Each wooden leg of an armchair slides onto a bracket that stands out from a steel hub tube 48.3 mm across. The leg has a slot 13 mm wide, open below, whose floor slopes down at 40° from a point on the tube 40 mm above the tube's lower end; measured along that floor from the tube, the leg begins at about 8 mm, two M6 inserts sit at 140 and 170 mm, the slot ends at 186 mm, and at least 35 mm of leg below the floor hides the bracket. The foot, 366 mm from the tube's axis, is pushed up with 760 N, the buyer drives 30 mm bolts from below, and 8,000 brackets a year are needed for dry indoor use.

The foot's push levers the leg: it presses on the bracket near the tube and pulls on the bolts with 760 x 336 / 147 = 1.7 kN. That asks for depth at the root, so I laser-cut the part from 12 mm S355 plate, 180 mm long, and weld it to the tube.

At 40 mm from the tube it is 27 mm deep and bends with about 140 MPa. From there it tapers to 15 mm. The last 50 mm of its lower edge runs parallel to the top, so the bolt heads sit square and 15 mm of each bolt reaches into its insert. The 6.6 mm holes are drilled on edge and leave 2.7 mm of steel on each side.

The lower edge is in tension and would meet the tube only about 2 mm above its end, with no room for a fillet weld. I cut that corner back at 45° in the outline, and the weld fills it.

The part in OpenSCAD (millimetres):

```openscad
// Fin. The leg bears on its upper edge at the root, and is bolted down to its tip.

$fn = 96;

LEG_SLOPE = 40;
FIN_T = 12;
FIN_L = 180;
FIN_ROOT = 38;
FIN_TIP = 15;
FIN_LAND = 50;
BEVEL_H = 5;  // the root's lower corner is cut back for the weld, at 45 degrees to the hub
BEVEL_L = 16;
M6_CLEAR = 6.6;
LEG_BOLT_X = [140, 170];
eps = 0.01;

function unit(v) = v / norm(v);

FIN_DOWN = [cos(90 - LEG_SLOPE), -cos(LEG_SLOPE)];
FIN_KNEE = [FIN_L - FIN_LAND, -FIN_TIP];
FIN_BEVEL = [
    FIN_DOWN * FIN_ROOT + unit(FIN_KNEE - FIN_DOWN * FIN_ROOT) * BEVEL_L,
    FIN_DOWN * (FIN_ROOT - BEVEL_H)
];
FIN_OUTLINE = [[0, 0], [FIN_L, 0], [FIN_L, -FIN_TIP], FIN_KNEE, each FIN_BEVEL];

module fin() {
    linear_extrude(height = FIN_T, center = true)
        polygon(FIN_OUTLINE);
}

difference() {
    fin();
    for (x = LEG_BOLT_X)
        translate([x, eps, 0])
            rotate([90, 0, 0])
                cylinder(d = M6_CLEAR, h = FIN_TIP + 2 * eps);
}
```
